- The rear bumper of a child's kart is a 13 mm round tube with a 1.2 mm wall. This piece finishes each of its two ends, so that no open tube end or corner faces a child.
- Datum: the end point of the bumper's axis.
- The bumper arrives there in a level plane, 10.5° off square to the kart's length, its outer end being further forward.
- The space ahead of the datum is free for 50 mm; behind it, stay within 10 mm.
- Load: 125 N in any direction, anywhere on the piece, when the kart is lifted or bumped.
- Painted with the frame, used outdoors in the dry.
- Two on each kart, 60,000 a year.

A short piece of the bumper's own tube, 13 x 1.2 mm in S235, set along the kart, closes the bumper's end and turns the corner forward. The bumper is notched against its side, so this piece needs only two square saw cuts. At 60,000 a year that's the cheapest shape, and the same piece serves left and right.

It's 48.5 mm long. It reaches 42 mm ahead of the bumper's axis, and 6.5 mm behind it, half a diameter, which ends it about level with the bumper's rear side. With 125 N at the front tip, 35.5 mm from the bumper's side, the moment is 4,440 N mm. On a modulus of 120 mm³ that is 37 MPa. Both bores stay open and round for standard push-in end plugs.

The model, in CadQuery:

```python
"""Rear horn."""

import cadquery as cq

THIN_WALL = 1.2
BUMPER_D = 13
REAR_HORN_L = 42


def horn(length):
    """The short tube across either end of a bumper. The origin is its front tip, with z to the rear; the bumper's axis ends at z = length."""
    return (
        cq.Workplane("XY")
        .circle(BUMPER_D / 2)
        .circle(BUMPER_D / 2 - THIN_WALL)
        .extrude(length + BUMPER_D / 2)
    )


result = horn(REAR_HORN_L)
```
